- Joins a pneumatic cylinder's rod to the crank pin that swings a picker's beam.
- Datum: crank pin axis, and the mid-plane of its bearing.
- Bearing: 6200 (10 × 30 × 9), pressed in here. An M10 thin nut, 16 mm across flats and 5 mm high, holds its inner ring on the pin from one side.
- Rod: M14 × 1.5, tip 27 mm from the pin axis, thread 33 mm long; a 7 mm lock nut has to fit on it.
- Room: 12 mm from the mid-plane toward the beam, 27 mm the other way; 36 mm radius round the pin, except toward the rod.
- Push 962 N, 1,570 N at the highest air pressure; it rocks through a few degrees with the cylinder.
- 400 pieces yearly.

At 1,570 N an aluminium eye is lightly loaded, so I mill it from 20 mm thick 6061-T6.

The head is 40 mm round, which leaves 5 mm of metal beside the 30 mm bearing: 1,570 / (2 × 5 × 20) = 8 MPa. The seat is bored from one face to a depth of 14.5 mm, which puts the bearing in the mid-plane against a shoulder. The shoulder's 25 mm hole lets the M10 nut and its socket through, and the nut stays inside the eye's thickness.

The shank is 22 mm wide and ends 44 mm from the pin axis. The rod has nearly 17 mm of thread engaged, and the lock nut still finds thread below. The M14 hole is tapped 20 mm deep. Its drill point stops about 2 mm short of the bearing seat, so the seat stays whole. Radii of 10 mm blend the shank into the head.

The model, in build123d:

```python
"""Rod eye."""

from collections import namedtuple
from build123d import *

X = Vector(1, 0, 0)
Z = Vector(0, 0, 1)
CUT = Mode.SUBTRACT
PRESS = 0.02
LEAD_IN = 0.5
EYE_D, EYE_T, EYE_L, EYE_SHANK = 40, 20, 44, 22
EYE_BEARING = (10, 30, 9)  # 6200
G_QUARTER = (13.2, 1.337)
AirCylinder = namedtuple("AirCylinder", "bore outside length stroke piston nose nose_l rod thread pitch reach port")
SWING_CYLINDER = AirCylinder(50, 55, 166, 100, 22, 32, 18, 16, 14, 1.5, 53.5, G_QUARTER)
COARSE = {3: 0.5, 4: 0.7, 5: 0.8, 6: 1, 8: 1.25, 10: 1.5, 12: 1.75, 16: 2}


def aim(at, along, across=None):
    """A place whose z points along, and whose x points across."""
    return Plane(origin=at, z_dir=along, x_dir=across).location


def outline(corners, plane=Plane.XY):
    """A closed sketch through corners (u, v), rounded where they are (u, v, radius)."""
    with BuildSketch(plane) as sketch:
        Polygon(*[c[:2] for c in corners], align=None)
        for u, v, radius in (c for c in corners if len(c) > 2 and c[2]):
            fillet(sketch.vertices().sort_by_distance((u, v, 0))[0], radius)
    return sketch.sketch


def half_section(steps):
    """The sketch to revolve about z, from (diameter, z) corners."""
    return outline([(d / 2, z) for d, z in steps], Plane.XZ)


Bore = namedtuple("Bore", "kind at along d depth through pitch sunk sunk_d", defaults=(False, 0, 0, 0))


def tapped(d, places, along, depth, through=False, pitch=None):
    return [Bore("tap", Vector(p), along, d, depth, through, pitch or COARSE[d]) for p in places]


def drilled(d, places, along, depth, through=False):
    return [Bore("drill", Vector(p), along, d, depth, through) for p in places]


def bored(d, places, along, depth, through=False):
    """A seat with a flat floor."""
    return [Bore("bore", Vector(p), along, d, depth, through) for p in places]


def first_drill(hole):
    """Diameter and full depth of the drill that opens a hole."""
    d, extra = {"tap": (round(hole.d - hole.pitch + 1e-6, 1), 2 * hole.pitch), "ream": (round(hole.d - 0.2, 1), 1)}.get(hole.kind, (hole.d, 0))
    return d, hole.depth + extra


def drill(*groups):
    """Cuts holes into the part in hand. Fits have a lead-in, and blind holes end in the drill's point."""
    cutters = []
    for hole in (h for group in groups for h in group):
        fit = hole.kind in ("ream", "bore")
        steps = [(hole.sunk_d, 0), (hole.sunk_d, hole.sunk), (hole.d, hole.sunk)] if hole.sunk else [(hole.d + 2 * LEAD_IN, 0), (hole.d, LEAD_IN)] if fit else [(hole.d, 0)]
        steps = [(0, -0.3), (steps[0][0], -0.3), *steps, (hole.d, hole.depth)]
        if hole.through or hole.kind == "bore":
            steps.append((0, hole.depth))
        else:
            d, depth = first_drill(hole)
            steps += [(d, hole.depth), (d, depth)] * (depth > hole.depth) + [(0, depth + 0.3 * d)]
        cutters.append(aim(hole.at, hole.along) * Solid.revolve(half_section(steps).face(), 360, Axis.Z))
    for cutter in cutters:
        add(cutter, mode=CUT)


ROD_EYE_HOLES = (bored(EYE_BEARING[1] - PRESS, [(-EYE_T / 2, 0, 0)], X, (EYE_T + EYE_BEARING[2]) / 2) + drilled(25, [(-EYE_T / 2, 0, 0)], X, EYE_T, True)
                 + tapped(SWING_CYLINDER.thread, [(0, 0, -EYE_L)], Z, 20, pitch=SWING_CYLINDER.pitch))

with BuildPart() as part:
    with BuildSketch(Plane.YZ) as side:
        Circle(EYE_D / 2)
        with Locations((0, -EYE_L / 2)):
            RectangleRounded(EYE_SHANK, EYE_L, 2)
        fillet(side.vertices().filter_by(lambda v: -EYE_D / 2 < v.Y < -5), 10)
    extrude(amount=EYE_T / 2, both=True)
    drill(ROD_EYE_HOLES)

result = part.part
```
